Moving cross plate of a heat-sealing press; a hot platen hangs under it on springs. Datum: press axis, x across, y front to back.
- Two 10 mm rods stand on top at (0, ±44), with M5 threads in their ends.
- Four 12 mm springs push up from below at (±32, ±46), 260 N in all. A 6 mm shoulder screw runs through each and holds the platen, which must be free to tilt slightly.
- Platen screws lie below at (±16, ±45), with 7 mm heads; they must be reached from above.
- A thermal cut-out on the axis needs 44 × 38 mm clear for its terminals and wires.
- M8 × 1 bodies: suction cups at (0, ±59.5), with nuts 13 across flats on top, and a switch at (31, −22).
- Side plates stand at x = ±51 to ±57, open near y = 0. Wire bundles pass outside them and need anchoring at about x = ±88.
- 300 a year.

This plate is mostly a hole pattern, so I laser-cut it from 10 mm 6061, then drill, tap and anodise it.

The main body is 84 × 134 mm. The width passes between the side plates with 9 mm each side, and the length leaves 7.5 mm outside each cup's centre, about as far as the corners of its nut reach. Two arms 14 mm wide run out to x = ±86 through the openings, with 7 mm holes for cable ties, so the wires move with the head.

The shoulder screws get 6.3 mm holes, whose play lets the platen level itself. Holes of 8.5 mm pass the platen screws' heads, so the platen comes off without taking the head apart.

The weakest section lies on the centre line, where window and holes leave 69 mm. Two springs at 32 mm bend it: 130 × 32 / (69 × 10² / 6) = 3.6 MPa. The thickness is there for the M8 threads more than for strength.

The model, in build123d:

```python
"""Head plate."""

from build123d import *

THICK = 10
CLEAR = {3: 3.4, 4: 4.5, 5: 5.5}
PLATEN_W = 84
INSULATOR_Y = (-45, 45)
PLATEN_SCREW_X = (-16, 16)
PLATEN_SCREWS = [(x, y) for x in PLATEN_SCREW_X for y in INSULATOR_Y]
CUTOUT_ROOM = (44, 38)
ARM_X, ARM_W = 86, 14  # the head plate's arms carry the wires
SPRINGS = [(x, y) for x in (-32, 32) for y in (-46, 46)]
HEAD_L = 134
CONTACT = (31, -22)
CUPS = [(0, -59.5), (0, 59.5)]
ROD_Y = (-44, 44)
SIDES = (-1, 1)


def slab(w, h, t, r=0, at=(0, 0), z=0, mode=Mode.ADD):
    """A rectangle with corners of radius r, extruded up from z."""
    with BuildSketch(Plane((*at, z))) as outline:
        RectangleRounded(w, h, r) if r else Rectangle(w, h)
    extrude(outline.sketch, t, mode=mode)


def holes(d, points):
    """Through holes along z."""
    with Locations(*points):
        Cylinder(d / 2, 500, mode=Mode.SUBTRACT)


with BuildPart() as plate:
    slab(PLATEN_W, HEAD_L, THICK, 3)
    slab(2 * ARM_X, ARM_W, THICK, 3)
    holes(7, [(s * (ARM_X - 8), 0) for s in SIDES])  # for cable ties
    slab(*CUTOUT_ROOM, THICK, 6, mode=Mode.SUBTRACT)
    holes(6.3, SPRINGS)  # play lets the platen level itself
    holes(CLEAR[5], [(0, y) for y in ROD_Y])
    holes(8, [CONTACT] + CUPS)
    holes(8.5, PLATEN_SCREWS)  # the platen comes off from above

result = plate.part
```
